- Seals the removable bonnet of an ultra-high-vacuum valve. It is replaced whenever the bonnet comes off.
- Two steel plates close on it until they touch. Each has a recess 1.3 mm deep and 146.4 × 33.8 mm, with 9.7 mm corner radii.
- The opening through the lower plate is 134 × 21.4 mm with 3.5 mm corners, on the same centre. The gasket must not reach into it.
- In each recess a ridge 0.5 mm high runs round the opening, its crest 2.4 mm outside the edge. The two crests face each other.
- Fourteen M8 studs supply the closing force.
- Inside is vacuum down to 1 × 10⁻¹⁰ mbar, outside is room air. The joint is baked at 200 °C and must stay helium tight.
- 300 a year for new valves, service spares extra.

With the plates touching, the ridge crests stand 2 × (1.3 − 0.5) = 1.6 mm apart. A gasket 2 mm thick is therefore bitten 0.2 mm deep on each face, whatever the torque on the studs.

The material is oxygen-free copper. It is soft enough to flow round the ridges, stands the 200 °C bake, and lets no gas through as rubber would. It is laser cut from sheet and annealed.

The recess floors are 2.6 mm apart, so 0.3 mm stays free above and below the gasket. Only the ridges press on it, and the closing force is not spread over the full width.

Tightened, the ring measures 146.2 × 33.6 mm outside. That leaves about 0.1 mm to the recess wall, which centres it under the ridges. Its own opening is 134.6 × 22 mm, 0.3 mm back from the plate's edge all round, so nothing lifted through can catch it.

The part in build123d (millimetres):

```python
"""Bonnet gasket, drawn as the ridges leave it. For the flat ring that is laser cut, set bitten to False."""

from build123d import *

ROOM = 21
MOUTH_W, MOUTH_D, MOUTH_R = 134, ROOM + 0.4, 3.5
RIDGE_OUT, RIDGE_W, RIDGE_H, RECESS_OUT, RECESS_H, GASKET_T = 2.4, 1.2, 0.5, 6.2, 1.3, 2
CUT = Mode.SUBTRACT


def mouth(out=0):
    return RectangleRounded(MOUTH_W + 2 * out, MOUTH_D + 2 * out, MOUTH_R + out)


def ridge():
    """The ridge that bites the copper gasket, standing on z = 0."""
    with BuildPart() as bite:
        with BuildSketch():
            mouth(RIDGE_OUT + RIDGE_W / 2)
        extrude(amount=RIDGE_H, taper=45)
        with BuildSketch(Plane.XY.offset(RIDGE_H)):
            mouth(RIDGE_OUT - RIDGE_W / 2 + RIDGE_H)
        hollow = extrude(amount=-2 * RIDGE_H, mode=Mode.PRIVATE).moved(Pos(0, 0, RIDGE_H))
        add(hollow.solid().chamfer(RIDGE_H, None, hollow.edges().group_by(Axis.Z)[0]), mode=CUT)
    return bite.part


bitten = True

with BuildPart() as gasket:
    for out, mode in ((RECESS_OUT - 0.15 + 0.04 * bitten, Mode.ADD), (0.3, CUT)):
        with BuildSketch():
            mouth(out)
        extrude(amount=GASKET_T / 2, both=True, mode=mode)
    for turn in (0, 180) if bitten else ():
        add(Rot(turn, 0, 0) * Pos(0, 0, -RECESS_H) * ridge(), mode=CUT)

result = gasket.part
```
